The lid of a vacuum chamber is warmed by a flat 400 W ring heater, which needs a cover that holds it flat against the aluminium and keeps fingers off it.

The lid's top has a ring-shaped pocket from 84 to 236 mm diameter, 6 mm deep. The heater, 184 mm outside and 104 mm inside, lies flush in a further step of the pocket's floor. Around it the floor has eight M8 threads on a 212 mm circle, starting at 0°.

Four things stand up through the cover: sensors with 12 mm hexagons at 106 mm radius, at 30°, 60° and 120°, and the heater's lead post, 14 mm across, at 80 mm radius and 160°. The lid runs at 120 °C, the heater at about 160 °C. All this is outside the vacuum. Plan for 20 a year.

A mica heater burns out where it lifts off the metal, so the cover must stay flat between its screws. I use a plain 6 mm ring, which also fills the pocket and ends level with the lid's top.

It is 235 mm outside and 85 mm inside, 0.5 mm clear of the pocket all round. That is enough, because it is 6061 like the lid and grows with it. Aluminium also carries heat sideways from the heater's back into the lid.

Eight 9 mm holes take the M8 screws. The other four holes are all 15 mm: the post needs 14 mm, and a 12 mm hexagon measures 13.9 mm over its corners. So the cover drops on over the post, and a sensor can be unscrewed with the cover in place.

Nothing on it is bent, threaded or stepped. Laser cutting makes outline and holes in one go, with no tool to pay for.

The model, in build123d:

```python
"""Heater cover."""

import math
from build123d import *

ZERO = Vector(0, 0, 0)
RIGHT, BACK, UP = Vector(1, 0, 0), Vector(0, 1, 0), Vector(0, 0, 1)


def polar(r, angle, z=0):
    return Vector(r * math.cos(math.radians(angle)), r * math.sin(math.radians(angle)), z)


def circle_of(count, d, start=0, z=0):
    return [polar(d / 2, start + 360 * k / count, z) for k in range(count)]


def several(value):
    return list(value) if isinstance(value, (list, tuple, range)) else [value]


def at(point, way=UP, x=None):
    """The place of a piece whose z axis points that way."""
    x = x or (BACK if abs(way.X) > 0.999 else RIGHT - way * way.X)
    return Plane(point, x, way).location


def on(points, way=UP, x=None):
    return [at(point, way, x) for point in several(points)]


CLEAR = {3: 3.4, 4: 4.5, 5: 5.5, 6: 6.6, 8: 9, 10: 11, 12: 13.5}
COVER_POCKET, COVER_T, COVER_SCREWS = (236, 84), 6, circle_of(8, 212)
LID_GLAND = polar(80, 160)
LID_PROBES = [polar(106, angle) for angle in (120, 60)]
LID_THERMOSTAT = polar(106, 30)


def boss(d, length, points=ZERO, way=UP, mode=Mode.ADD):
    with Locations(*on(points, way)):
        Cylinder(d / 2, length, align=(Align.CENTER, Align.CENTER, Align.MIN), mode=mode)


def bore(d, depth, points=ZERO, way=UP):
    boss(d, depth, points, way, Mode.SUBTRACT)


def outline(corners, plane=Plane.XY):
    """A sketch through corners (x, y) or (x, y, radius)."""
    with BuildSketch(plane) as sketch:
        points = [tuple(corner)[:2] for corner in corners]
        turn = sum(a[0] * b[1] - a[1] * b[0] for a, b in zip(points, points[1:] + points[:1]))
        Polygon(*points[::1 if turn > 0 else -1], align=None)
        for x, y, r in [corner for corner in corners if len(corner) == 3]:
            fillet(sketch.vertices().sort_by_distance((x, y, 0))[0], r)
    return sketch.sketch


def turned(corners, point=ZERO, way=UP, mode=Mode.ADD):
    """Revolves corners (diameter, height) or (diameter, height, radius) about the axis through the point."""
    place = Plane(at(point, way))
    section = outline([(d / 2, *rest) for d, *rest in corners], Plane(point, place.x_dir, -place.y_dir))
    revolve(section, Axis(point, way), mode=mode)


def make_ring(inside, outside, length):
    with BuildPart() as ring:
        turned([(inside, 0), (outside, 0), (outside, length), (inside, length)])
    return ring.part


with BuildPart() as cover:
    add(make_ring(COVER_POCKET[1] + 1, COVER_POCKET[0] - 1, COVER_T))
    bore(CLEAR[8], COVER_T, COVER_SCREWS)
    bore(15, COVER_T, [*LID_PROBES, LID_THERMOSTAT, LID_GLAND])

result = cover.part
```
